- Surrounds a small push switch and locks a rubber cover into its groove from the inside.
- Datum: the face of the circuit board on which this part stands; heights run toward the thumb.
- Switch: 8 × 8 mm with corners rounded to 1 mm, 5.5 mm high. Its 3 mm plunger reaches 8 mm and drops to 6 mm, followed by a 3 mm rubber stem.
- The metal cap round it has a 13.4 mm bore up to 3.6 mm.
- Rubber bead: from 3.6 to 4.3 mm high, bore 12.4 mm, 2.6 mm thick radially, backed by a 17.6 mm groove. It needs 10 to 15% of squeeze.
- The cover's dome is 10 mm up at the centre and comes down 2 mm in use. A thumb may push with 50 N, more than the soft stem can pass on.
- Needed: 100,000 a year.

A plain hollow cap does both jobs. It is moulded in ABS, with 0.7° of draft so that it leaves the tool in a straight pull.

The outside is 13.2 mm at the foot, which clears the 13.4 mm bore, and about 13.1 mm at the bead. That presses the rubber outward by 0.35 mm on 2.6 mm, or 13%. The top edge is rounded to 1 mm, so it enters the 12.4 mm bead without cutting it.

The wall is 1 mm. The 11.2 mm bore clears the switch's corners, which span 10.5 mm. At 7 mm high, the part has its ceiling 0.5 mm above the switch body, so it never rests on the switch.

A 5 mm hole lets the 3 mm stem follow the plunger with 1 mm to spare all round. If the stem squashes under a hard thumb, the dome lands on this top, and the wall takes the force straight to the board.

CAD program (FreeCAD, mm):

```python
"""Switch holder. Stands on the board and shrouds the switch; it spreads the rubber cover's bead in its groove, and locks it there."""

from math import radians, tan
import FreeCAD as App
import Part
from FreeCAD import Vector

edge = 0.3
holder_d, holder_len, holder_wall, holder_hole = 13.2, 7, 1, 5
draft = 0.7  # degrees
slope = tan(radians(draft))


def widest_circle(shape, z):
    circles = [e for e in shape.Edges
               if isinstance(e.Curve, Part.Circle) and abs(e.Curve.Center.z - z) < 1e-5]
    return max(circles, key=lambda e: e.Curve.Radius)


lean, bore = 2 * slope * holder_len, holder_d - 2 * holder_wall
profile = Part.makePolygon([
    Vector(bore / 2, 0, 0),
    Vector(holder_d / 2, 0, 0),
    Vector((holder_d - lean) / 2, 0, holder_len),
    Vector(holder_hole / 2, 0, holder_len),
    Vector(holder_hole / 2, 0, holder_len - holder_wall),
    Vector((bore - lean) / 2, 0, holder_len - holder_wall),
    Vector(bore / 2, 0, 0),
])
holder = Part.Face(profile).revolve(Vector(0, 0, 0), Vector(0, 0, 1), 360)
holder = holder.makeFillet(holder_wall, [widest_circle(holder, holder_len)])
holder = holder.makeFillet(edge, [widest_circle(holder, holder_len - holder_wall)])

result = holder
Part.show(result)
```
